We need the shaft that turns a stone saw's blade at 1,440 rpm with 47 N·m, 100 at peak. Zero is the inner face of the belt pulley; distances run toward the blade. The pulley has a 38 mm bore for a 10 mm key and reaches back to −82 mm. A 30 mm sleeve follows, then a roller bearing (40 × 80 × 18) from 30 to 48, and two angular-contact bearings (50 × 90 × 20) from 265 to 305, held from behind by an M50 × 1.5 lock nut 13 mm wide. A lip seal for 60 mm runs at 319 to 327. The blade's seat, bore 50 mm with a 14 mm key, starts at 336; an M42 × 2 nut clamps the tools from 467 on. If the lift stalls, 15.6 kN presses across the tools, as far out as 410 mm. Slurry is close by. 40 a year.

The stall load sets the material. It bends the shaft most at the front bearings, and the weakest section is the 47 mm relief just behind them. There the moment is about 1.8 kN·m on 10,200 mm³, or 176 MPa. 42CrMo4 bought at 30 HRC carries that without heat treatment of the whole shaft.

It is turned between chuck and centre, 575 mm long. Diameters rise from both ends to a 60 mm collar, so every bearing slides on from the pulley side. The collar's rear shoulder locates the angular-contact pair, and its front shoulder the blade's seat.

The seal runs on the collar, so that surface is induction-hardened and ground against grit. Bearing journals are ground 0.015 mm over size for a tight fit.

The pulley end stops 2 mm inside the pulley's face, so a washer and an M12 screw in the shaft's end can clamp it.

The model, in OpenSCAD:

```openscad
// Saw spindle. z runs along it toward the blade; the pulley's inner face, the brief's zero, is at z = -190.

$fn = 96;
eps = 0.01;

PITCH = 1.75;  // M12, ISO 261 coarse
TAP_DRILL = 10.2;
TIGHT = 0.015;
B_7210 = [50, 90, 20];
B_NU208 = [40, 80, 18];
SEAL_60 = [60, 80, 8];
KMK10 = [50, 70, 13];
BARREL_XS = [-168, 125];
CAP_SPIGOT = 10;
NOSE_BEARING_X = BARREL_XS[1] - CAP_SPIGOT - 2 * B_7210[2];
TAIL_BEARING_X = -160;
// IEC 132 shaft end
SHAFT_D = 38;
SHAFT_L = 80;
SHAFT_X = -190;
SHAFT_KEY = [10, 70, 8, 5];  // DIN 6885 width, length, height, depth in the shaft
ARBOR_D = 50;
ARBOR_X = 146;
ARBOR_END = 305;
ARBOR_THREAD = 42;
ARBOR_KEY = [14, 25, 9, 5.5];
BLADE_X = 178;

SAW_LOCK_X = NOSE_BEARING_X - KMK10[2];
// each land is [diameter, the z where it ends]
SAW_SPINDLE = [
    [SHAFT_D - 0.02, SHAFT_X + 2],
    [B_NU208[0] + TIGHT, TAIL_BEARING_X + B_NU208[2]],
    [47, SAW_LOCK_X - 6],
    [KMK10[0], NOSE_BEARING_X - 2],
    [47, NOSE_BEARING_X + 2],
    [B_7210[0] + TIGHT, BARREL_XS[1] - CAP_SPIGOT],
    [SEAL_60[0], ARBOR_X],
    [ARBOR_D - 0.02, ARBOR_END - 32],
    [38, ARBOR_END - 27],
    [ARBOR_THREAD, ARBOR_END]
];
ARBOR_KEY_X = (ARBOR_X + BLADE_X) / 2;

// A stepped shaft from z = start, with a lead-in chamfer on each outside corner.
module turned(start, lands, size = 0.5) {
    last = len(lands) - 1;
    rotate_extrude()
        polygon([
            [0, start],
            for (i = [0 : last])
                let (
                    r = lands[i][0] / 2,
                    z0 = i == 0 ? start : lands[i - 1][1],
                    z1 = lands[i][1],
                    below = i == 0 ? 0 : lands[i - 1][0] / 2,
                    above = i == last ? 0 : lands[i + 1][0] / 2
                )
                each concat(
                    r > below ? [[r - size, z0], [r, z0 + size]] : [[r, z0]],
                    r > above ? [[r, z1 - size], [r - size, z1]] : [[r, z1]]
                ),
            [0, lands[last][1]]
        ]);
}

// A hole up from z = 0, with a drill point at its end.
module drill_blind(diameter, depth) {
    rotate_extrude()
        polygon([
            [0, -eps],
            [diameter / 2, -eps],
            [diameter / 2, depth],
            [0, depth + diameter / 2 / tan(59)]
        ]);
}

// Blind thread, drilled three pitches deeper.
module tap(size, depth) {
    drill_blind(TAP_DRILL, depth + 3 * PITCH);
    translate([0, 0, -eps])
        cylinder(d = size, h = depth + eps);
}

// A key standing on the floor of a shaft's keyway, on its +x side.
module shaft_key(diameter, key, z) {
    translate([diameter / 2 - key[3], 0, z])
        rotate([0, 90, 0])
            hull()
                for (side = [-1, 1])
                    translate([side * (key[1] - key[0]) / 2, 0, 0])
                        cylinder(d = key[0], h = key[2]);
}

difference() {
    turned(SHAFT_X - SHAFT_L, SAW_SPINDLE);
    shaft_key(SHAFT_D, SHAFT_KEY, SHAFT_X - SHAFT_L / 2);
    shaft_key(ARBOR_D, ARBOR_KEY, ARBOR_KEY_X);
    translate([0, 0, SHAFT_X - SHAFT_L])
        tap(12, 26);
}
```
